Two of these sleeves sit end to end on a servo motor's shaft and carry its magnets. One design must serve for both, and the second row of magnets must stand 7.5° round from the first, to smooth the motor's running.

- Shaft: 17.98 h6.
- Key: 5 mm wide, its top 11 mm from the axis, 20 mm long with round ends. Its middle lies at the joint between the sleeves.
- Magnets: eight on each sleeve, bonded; inner radius 14.5 mm, 40° of arc, 34.5 mm long, 0.95 mm thick at their edges. They must be spaced evenly without a fixture.
- Both sleeves together fill 70 mm.
- Torque: 1.45 N m each. Speed: 4,000 rpm. Temperature: about 100 °C.
- The sleeve closes the magnets' flux, which hardly changes as the rotor turns.
- The fitter must see which way round each one goes.
- Number a year: 12,000.

The flux in the core is nearly steady, so it needn't be built from thin sheets. A pressed and sintered steel sleeve brings its magnet ribs straight from the die; only the bore is reamed and the keyway broached.

Each sleeve is 35 mm long, 29 mm across and bored 18 H6, which leaves a thin gap for the bond. Eight ribs 1.1 mm wide fill most of the 5° between magnets. At 0.7 mm they are lower than the magnets' edges.

The keyway stands 3.75° off a pole's centre. Turned end for end, the same sleeve puts its poles 3.75° to the other side, and the rows differ by 7.5°. A dimple on one end face shows the way: the dimpled ends go together.

The keyway leaves at least 2.9 mm of iron above it. It lies almost under the middle of a magnet, where the ring carries least flux from pole to pole.

The model, in OpenSCAD:

```openscad
// Rotor core. Two of them, with their dimpled ends together on one key, give the skew.

$fn = 96;

LEAD_IN = 0.5;
SHEETS = 140;
SHEET_T = 0.5;
STACK = SHEETS * SHEET_T;
POLES = 8;
SKEW = 7.5;
ROW_L = STACK / 2;
CORE_R = 14.5;
CORE_BORE = 18;
CORE_RIB_W = 1.1;
CORE_RIB_H = 0.7;
CORE_KEY_PLAY = 0.03;
CORE_KEY_TOP = 11.3;
CORE_MARK_D = 2.4;
KEY_W = 5;
eps = 0.01;

module rectangle_rounded(x, y, r) {
    offset(r = r)
        square([x - 2 * r, y - 2 * r], center = true);
}

// The poles stand half the skew off the keyway.
module core_section() {
    circle(CORE_R);
    for (i = [0 : POLES - 1])
        rotate(180 / POLES - SKEW / 2 + i * 360 / POLES)
            translate([CORE_R, 0])
                rectangle_rounded(2 * CORE_RIB_H, CORE_RIB_W, 0.3);
}

// Bore with a lead-in at both ends.
module core_bore() {
    r = CORE_BORE / 2;
    rotate_extrude()
        polygon([
            [0, -eps],
            [r + LEAD_IN + eps, -eps],
            [r, LEAD_IN],
            [r, ROW_L - LEAD_IN],
            [r + LEAD_IN + eps, ROW_L + eps],
            [0, ROW_L + eps]
        ]);
}

module core_mark() {
    slope = CORE_MARK_D / 4 / LEAD_IN;
    translate([-(CORE_R + CORE_BORE / 2) / 2, 0, ROW_L - LEAD_IN])
        cylinder(h = LEAD_IN + eps, r1 = CORE_MARK_D / 4, r2 = CORE_MARK_D / 2 + eps * slope);
}

// Sintered sleeve; its low ribs space the magnets, and a dimple marks one end.
module core_blank() {
    difference() {
        linear_extrude(ROW_L)
            core_section();
        core_bore();
        core_mark();
    }
}

difference() {
    core_blank();
    translate([0, -(KEY_W + CORE_KEY_PLAY) / 2, -eps])
        cube([CORE_KEY_TOP, KEY_W + CORE_KEY_PLAY, ROW_L + 2 * eps]);
}
```
